Each thumbstick of a drone controller needs a cover that turns with its lever and always closes the hole in the case. From the stick's pivot upward, the lever is 4 mm thick with a flat 0.45 mm deep from 5.7 mm up, and ends at 13.4 mm; the round hole has a radius of 9.6 mm between heights of 9.95 and 11.2 mm; and a separate thumb tip, with a bore 6.2 mm deep that narrows from 5.5 to 5.34 mm, begins at 20 mm. The stick unit below fits within 11 mm of the pivot from 2.5 mm under the pivot's level upward; its frame rises to 3 mm, and across the pivot lies its yoke, a level round bar 8.2 mm thick and 10 mm long. The stick must stop at 27.5° in every direction, against the case, and a pull on the tip must not free the cover. Two per controller make 200,000 a year.

Anything that turns about a point and stays close to a fixed edge has to be a sphere about that point. The hole's lower edge is 13.8 mm from the pivot, so the dome's radius is 13.5, and a 1.1 mm wall still clears the stick unit.

The skirt ends 17° above the pivot's level. At full tilt its rim rises to 44.5° on one side, while the hole's edge is seen at 46°, so the hole just stays closed. The skirt is 25.8 mm wide against a 19.2 mm hole, so the dome cannot be pulled out.

A 6.6 mm neck rises through the hole and meets its edge at 27.5°. Inside, a 3.92 mm bore with a flat presses on the lever and cannot turn. Above, a knurl of 5.7 mm grips the tip. ABS suits these press fits, and the mould parts at the skirt's rim.

The model, in CadQuery:

```python
"""Stick dome."""

import math
import cadquery as cq

DRAFT = 0.7
LEAD_IN = 0.3
DOME_R = 13.5
DOME_SKIRT = 17
NECK_D, NECK_Z = 6.6, 12.6
TIP_Z = (20, 21, 30.5)
LEVER_D = 4
LEVER_Z = (6.3, 13.4)
SPIGOT_KNURL, SPIGOT_TEETH, SPIGOT_H = (5.3, 5.7), 12, 6


def tan(degrees):
    return math.tan(math.radians(degrees))


def polar(r, degrees):
    return r * math.cos(math.radians(degrees)), r * math.sin(math.radians(degrees))


def turned(corners):
    """A section (radius, z) revolved about the Z axis."""
    return cq.Workplane("XZ").polyline(corners).close().revolve(360, (0, 0), (0, 1))


def post(z0, z1, d, draft=0):
    """A round boss or pin of diameter d at z0; with draft it thickens toward z1."""
    return turned([(0, z0), (d / 2, z0), (d / 2 + abs(z1 - z0) * tan(draft), z1), (0, z1)])


def pilot(mouth, floor, d):
    """A blind hole with a lead-in at its mouth."""
    return turned([(0, mouth), (d / 2 + LEAD_IN, mouth), (d / 2, mouth + math.copysign(LEAD_IN, floor - mouth)), (d / 2, floor), (0, floor)])


def knurl(root, crest, teeth):
    """The outline of a straight knurl between two diameters."""
    return [polar((crest, root)[k % 2] / 2, 180 * k / teeth) for k in range(2 * teeth)]


def spigot():
    """The knurled spigot, its flanks drafted toward the top."""
    root, crest = SPIGOT_KNURL
    points = knurl(root, crest, SPIGOT_TEETH)
    # every flank lies equally far from the axis, so an inset is a smaller knurl
    flank = root * crest / 4 * math.sin(math.pi / SPIGOT_TEETH) / math.dist(points[0], points[1])
    scale = 1 - SPIGOT_H * tan(DRAFT) / flank
    return (
        cq.Workplane("XY", origin=(0, 0, TIP_Z[0]))
        .polyline(points).close()
        .workplane(offset=SPIGOT_H)
        .polyline(knurl(root * scale, crest * scale, SPIGOT_TEETH)).close()
        .loft(ruled=True)
    )


def lever_flat():
    x0, z0, z1 = LEVER_D / 2 - 0.45, LEVER_Z[0] - 0.6, LEVER_Z[1] + 0.2
    return cq.Workplane("XY").box(3 - x0, 6, z1 - z0, centered=(False, True, False)).translate((x0, 0, z0))


def make_stick_dome():
    r, inner, socket = DOME_R, DOME_R - 1.1, LEVER_D / 2 + 1.25
    rim = polar(r, DOME_SKIRT)
    inner_rim = (math.sqrt(inner**2 - rim[1] ** 2), rim[1])
    dome = (
        cq.Workplane("XZ")
        .moveTo(*rim)
        .threePointArc(polar(r, 34), polar(r, 48))
        .lineTo(NECK_D / 2 + 0.3, NECK_Z)
        .lineTo(NECK_D / 2, NECK_Z + 0.6)
        .lineTo(NECK_D / 2 - 0.08, TIP_Z[0])
        .lineTo(0, TIP_Z[0])
        .lineTo(0, LEVER_Z[0])
        .lineTo(socket, LEVER_Z[0])
        .lineTo(socket + 0.1, 11.2)
        .lineTo(*polar(inner, 47))
        .threePointArc(polar(inner, 34), inner_rim)
        .close()
        .revolve(360, (0, 0), (0, 1))
    )
    dome = dome.union(spigot())  # the tip is pressed on this knurl
    dome = dome.cut(pilot(*LEVER_Z, LEVER_D - 0.08).cut(lever_flat()))  # pressed on the lever's flat, and captive under the shell
    return dome.cut(post(LEVER_Z[1] + 1.2, TIP_Z[0] + SPIGOT_H, 2.6, DRAFT))


result = make_stick_dome()
```
